Technicians free a power supply by pressing the steel tail of its latch sideways, and the bare tail needs a grip that is found at a glance.

- The tail is flat, 0.9 mm thick and 5 mm wide. Measured from its bend, it narrows to this width within the first 2 mm, has 2 mm holes at 6 and 10 mm, and ends at 13 mm.
- The thumb presses one broad face with up to 20 N.
- Room: 12 mm across the tail, 20 mm along it from the bend, and 2.5 mm to either side of its middle plane.
- The grip must not come off or turn, and must leave the bend free.
- It sits on electrical equipment, so the plastic must be flame-retardant.
- 20,000 a year.

Moulding the cap straight over the tail saves an assembly step and leaves nothing to work loose. Plastic flows through the tail's two holes and ties both halves together. The material is PC-ABS of grade V0, in green so that it stands out.

The cap is 14 mm long, 9.6 mm wide and 3.4 mm thick, with 1.25 mm of plastic on each face of the steel. It starts 2.5 mm from the bend, so the mould closes on flat metal. It runs 3.5 mm past the tail's end, which covers the cut edge.

The mould parts in the tail's middle plane, and both halves have 2° of draft. Edges are rounded to 0.5 mm. Three ribs, 0.4 mm high, mark the face to press and give the thumb hold.

CAD program (CadQuery, mm):

```python
"""Thumb cap."""

import cadquery as cq

LATCH_T = 0.9
LATCH_R = 1.4
LATCH_W = 9.6
LATCH_NECK = LATCH_W - 2 * (LATCH_T + LATCH_R)
TAIL_L, TAIL_HOLES, TAIL_HOLE_D = 13, (6, 10), 2
CAP_START, CAP_L, CAP_W, CAP_T = 2.5, 14, 9.6, 3.4


def make_tail():
    """The latch's flat tail, from its bend at the origin along +y."""
    return (
        cq.Workplane("XY")
        .moveTo(0, TAIL_L / 2)
        .rect(LATCH_NECK, TAIL_L)
        .pushPoints([(0, y) for y in TAIL_HOLES])  # the cap keys through these
        .circle(TAIL_HOLE_D / 2)
        .extrude(LATCH_T / 2, both=True)
    )


outline = cq.Sketch().rect(CAP_W, CAP_L).vertices().fillet(1.5)
cap = (
    cq.Workplane("XY", origin=(0, CAP_START + CAP_L / 2, 0))
    .placeSketch(outline)
    .extrude(CAP_T / 2, both=True, taper=2)
    .faces("<Z or >Z")
    .edges()
    .fillet(0.5)
)

# grip ribs
ribs = (
    cq.Workplane("XY", origin=(0, CAP_START + CAP_L - 5, CAP_T / 2))
    .rarray(1, 2.4, 1, 3)
    .rect(CAP_W - 3, 1.2)
    .extrude(0.4, taper=20)
)

result = cap.union(ribs).cut(make_tail())
```
